Three gears in a row pass a robot's last drive across its wrist. The cover closes their grease room and also carries the middle gear. Datum: joint face, heights outward; first gear's axis, x toward the third, y across, in mm.

- Gears: 54 over the tips, at x 0, 50 and 100, from 2 to 16 high. The outer two shafts reach 19.
- Middle gear's pin: 20 shank pressed into the cover, 36 collar seated at height 19, drawn up by an M12 nut on a 35 washer.
- Peak load on that pin: 2.5 kN sideways at height 9.
- Housing: eight M6, four on a 117 circle at 90, 150, 210 and 270°, the others at (68, ±52) and (138, ±47).
- Housing's joint face: 140 across at x −67, narrowing to 116 at x 149, with corners rounded to 64 and 12. Bores of 100 about the first gear's axis and 86.5 about the third's open in it, and liquid gasket seals it.
- Dowels, 6 diameter, at (−58.5, 0) and (103, 51).
- Grease filling point; spatter outside.
- Light, as it rides on the hand; 10,000 needed each year.

The cover is a bearing support as much as a lid, so it has a stiff boss where the pin stands. A356 keeps it light. It is sand-cast and then milled on both sides, because the pin's collar and its washer need parallel seats.

A 7 mm flange follows the housing. Over the gears it rises into a long dome 31 mm high. The cavity is 21 mm deep, 2 mm beyond the shafts' ends, and leaves at least 4 mm beside the gears.

The pin's boss is 40 mm across and 17 mm thick, from the collar's seat at 19 mm to the washer's at 36. The load acts 10 mm below the seat and tips the pin with 2,500 × 0.010 = 25 N m. Clamping the collar against the boss takes that over its full width.

Both centre distances are 50 mm and depend on where the cover lies. Two reamed dowel holes set it, as screws in clearance holes would let it shift. An M10 × 1 plug in the dome admits grease.

The part in FreeCAD (millimetres):

```python
"""Gear cover."""

import math
import FreeCAD as App
import Part
from FreeCAD import Vector

STOCK = 3  # on cast faces that are machined
SLIP = 0.03  # added to a dowel hole's diameter, so that the cover slips over its dowels
EDGE_BREAK = 0.5  # round the machined faces that a hand meets
CLEAR = {3: 3.2, 4: 4.5, 5: 5.5, 6: 6.6, 8: 9, 10: 11, 12: 13.5, 16: 17.5}
WRIST_MODULE = 2
TWIST_FACE = 150
TRANSFER_TEETH = 25
TRANSFER_X = 2 * WRIST_MODULE * TRANSFER_TEETH
Z = Vector(0, 0, 1)
SIDE_DEPTH = 10  # of the strips along a slab's straight walls


def polar(radius, angle):
    return radius * math.cos(math.radians(angle)), radius * math.sin(math.radians(angle))


def ring(circle, angles):
    return [polar(circle / 2, a) for a in angles]


def oblong(a0, a1, b0, b1, radius):
    return [(a0, b0, radius), (a1, b0, radius), (a1, b1, radius), (a0, b1, radius)]


def rod(d, z0, z1, x=0, y=0):
    return Part.makeCylinder(d / 2, abs(z1 - z0), Vector(x, y, min(z0, z1)))


def wall_section(foot, out, depth, start, end, draft, edge):
    """A section across a drafted wall that faces out, with its top edge rounded."""
    slope = math.radians(draft)
    round_z = end - edge
    round_inset = (round_z - start) * math.tan(slope) + edge / math.cos(slope)

    def at(inset, z):
        return foot - out * inset + Z * z

    def on_round(angle):
        return at(round_inset - edge * math.cos(angle), round_z + edge * math.sin(angle))

    low = on_round(slope)
    middle = on_round((slope + math.pi / 2) / 2)
    high = at(round_inset, end)
    sides = Part.makePolygon([low, at(0, start), at(depth, start), at(depth, end), high])
    return Part.Face(Part.Wire([*sides.Edges, Part.Arc(high, middle, low).toShape()]))


def slab(points, start, end, draft, edge):
    """A counterclockwise outline through points (x, y, corner radius), from start up to end; its walls drafted, its top edge rounded."""
    corners = []
    for i, (x, y, radius) in enumerate(points):
        corner = Vector(x, y, 0)
        back = (Vector(*points[i - 1][:2], 0) - corner).normalize()
        ahead = (Vector(*points[(i + 1) % len(points)][:2], 0) - corner).normalize()
        half = back.getAngle(ahead) / 2
        first = corner + back * (radius / math.tan(half))
        last = corner + ahead * (radius / math.tan(half))
        centre = corner + (back + ahead).normalize() * (radius / math.sin(half))
        corners.append((first, last, centre, radius, 180 - 2 * math.degrees(half)))

    pieces = []
    core = []
    for i, (first, last, centre, radius, angle) in enumerate(corners):
        first_out = (first - centre) * (1 / radius)
        last_out = (last - centre) * (1 / radius)
        sector = wall_section(first, first_out, radius, start, end, draft, edge)
        pieces.append(sector.revolve(centre, Z, angle))
        side = wall_section(last, last_out, SIDE_DEPTH, start, end, draft, edge)
        pieces.append(side.extrude(corners[(i + 1) % len(corners)][0] - last))
        core += [p + Z * start for p in (first - first_out * SIDE_DEPTH, centre, last - last_out * SIDE_DEPTH)]
    middle = Part.Face(Part.makePolygon(core + core[:1])).extrude(Z * (end - start))
    return middle.multiFuse(pieces).removeSplitter()


def boss(d, height, top, way):
    """A round cast boss that widens from its top along way."""
    return Part.makeCone(d / 2, d / 2 + height * 0.05, height, top, way)


COVER_OUTLINE = [(-67, -70, 64), (TWIST_FACE - 1, -58, 12), (TWIST_FACE - 1, 58, 12), (-67, 70, 64)]
COVER_SCREWS = [*ring(117, (90, 150, 210, 270)), *[(x, s * y) for x, y in ((68, 52), (138, 47)) for s in (-1, 1)]]
COVER_DOWELS = [(-58.5, 0), (103, 51)]  # they set the idler's centre distances
GEAR_COVER_T = 7
GEAR_COVER_H = 31
GEAR_ROOM = 19
IDLER_X = TRANSFER_X / 2
IDLER_SHANK = 20
IDLER_COLLAR = 36
IDLER_BOSS = 36
GEAR_COVER_BORES = [
    rod(256, -STOCK - 1, 0, 42),  # joint face
    rod(IDLER_COLLAR + 10, GEAR_ROOM - STOCK - 1, GEAR_ROOM, IDLER_X),  # idler boss
    rod(IDLER_COLLAR + 10, IDLER_BOSS, IDLER_BOSS + STOCK + 1, IDLER_X),  # washer seat
]
GEAR_COVER_HOLES = [
    *[rod(CLEAR[6], -1, GEAR_COVER_T + 0.5, x, y) for x, y in COVER_SCREWS],
    rod(IDLER_SHANK, GEAR_ROOM - 2, IDLER_BOSS + 0.5, IDLER_X),
    rod(10, GEAR_COVER_H - 14, GEAR_COVER_H + 0.5),  # grease port
    *[rod(6 + SLIP, -2, GEAR_COVER_T + 0.5, x, y) for x, y in COVER_DOWELS],
]


def gear_cover_casting():
    cover = slab(COVER_OUTLINE, -STOCK, GEAR_COVER_T, 3, 2)
    cover = cover.fuse(slab(oblong(-41, TRANSFER_X + 41, -41, 41, 39), 0, GEAR_COVER_H, 5, 7)).removeSplitter()
    # the foot of the gear housing, on top of the flange
    foot = []
    for e in cover.Edges:
        box = e.BoundBox
        level = abs(box.ZMin - GEAR_COVER_T) < 0.01 and abs(box.ZMax - GEAR_COVER_T) < 0.01
        if level and box.XMin > -42 and box.XMax < TRANSFER_X + 42 and box.YMin > -42 and box.YMax < 42:
            foot.append(e)
    cover = cover.makeFillet(2, foot)
    cover = cover.cut(slab(oblong(-33, TRANSFER_X + 33, -33, 33, 31), -STOCK, GEAR_ROOM + 2, 4, 3))
    bosses = [
        boss(IDLER_COLLAR + 4, 10, Vector(IDLER_X, 0, GEAR_ROOM - STOCK), Z),
        boss(IDLER_COLLAR + 4, 10, Vector(IDLER_X, 0, IDLER_BOSS + STOCK), -Z),
    ]
    return cover.multiFuse(bosses).removeSplitter()


cover = gear_cover_casting()
for tool in GEAR_COVER_BORES:
    cover = cover.cut(tool)

joint_face = [f for f in cover.Faces if abs(f.CenterOfMass.z) < 0.01][0]
cover = cover.makeChamfer(EDGE_BREAK, joint_face.OuterWire.Edges)

for tool in GEAR_COVER_HOLES:
    cover = cover.cut(tool)

result = cover
Part.show(result)
```
